A spring strut relieves a robot's shoulder, and its lower eye needs a pivot on the side of the turret. The eye is a spherical rod end: ball bore 20 mm, ball 25 mm wide with shoulders of Ø26, and a housing 18 mm wide and Ø46 that tilts a little. The middle of the ball must stand 18 mm off a machined iron face, which has a Ø35 bore 19 mm deep with an M10 thread beyond. The strut pulls across the pivot with 3.7 to 7.1 kN, changing at every stroke. One a robot, 200 a year.

The pull acts 12.5 mm out from the ball's inner shoulder. There the pin is Ø20 with an 11 mm hole, and 7,100 × 12.5 / 713 gives 124 MPa. It repeats at every stroke, so I take quenched and tempered 42CrMo4.

The load enters the iron through a ground Ø35 spigot, 18 long, and a Ø42 collar that stands on the face. One M10 screw runs through the whole pin into the turret. It only clamps, and the spigot takes the shear.

The collar is just 3 mm thick, then steps down to Ø26, the size of the ball's shoulder. That leaves 6 mm between collar and housing for the tilt. The journal ends half a millimetre short of the ball's outer face, so a washer under the screw clamps the ball and not the pin. Spigot and journal are ground in one setting to stay in line.

CAD program (CadQuery, mm):

```python
"""Balancer pin."""

import cadquery as cq

LEAD_IN = 0.8  # chamfer of seats, spigots and shaft ends
FIT = 0.03  # comes off a ground spigot that slides into its seat
CLEAR = {3: 3.4, 4: 4.5, 5: 5.5, 6: 6.6, 8: 9, 10: 11, 12: 13.5, 16: 17.5, 20: 22}
BALANCER_PLANE = -215
ANCHOR_FACE = -197
LINK_SEAL = (42, 56, 7)
PIN_SPIGOT = 18
ANCHOR_SPIGOT = 35
ROD_END_BORE = 20
ROD_END_BALL = 25

ROD_END_SHOULDER = -BALANCER_PLANE - ROD_END_BALL / 2
BALANCER_PIN = [
    (CLEAR[10] / 2, -PIN_SPIGOT),
    (ANCHOR_SPIGOT / 2 - FIT / 2, -PIN_SPIGOT),
    (ANCHOR_SPIGOT / 2 - FIT / 2, 0),
    (LINK_SEAL[0] / 2, 0),
    (LINK_SEAL[0] / 2, 3),
    (13, 3),
    (13, ROD_END_SHOULDER + ANCHOR_FACE),
    (ROD_END_BORE / 2 - 0.01, ROD_END_SHOULDER + ANCHOR_FACE),
    (ROD_END_BORE / 2 - 0.01, ROD_END_SHOULDER + ANCHOR_FACE + ROD_END_BALL - 0.5),
    (CLEAR[10] / 2, ROD_END_SHOULDER + ANCHOR_FACE + ROD_END_BALL - 0.5),
]

result = (
    cq.Workplane("XZ")
    .polyline(BALANCER_PIN)
    .close()
    .revolve(360, (0, 0, 0), (0, 1, 0))
    .faces("<Z")
    .edges(cq.selectors.RadiusNthSelector(1))
    .chamfer(LEAD_IN)
    .faces(">Z")
    .edges(cq.selectors.RadiusNthSelector(1))
    .chamfer(LEAD_IN)
)
```
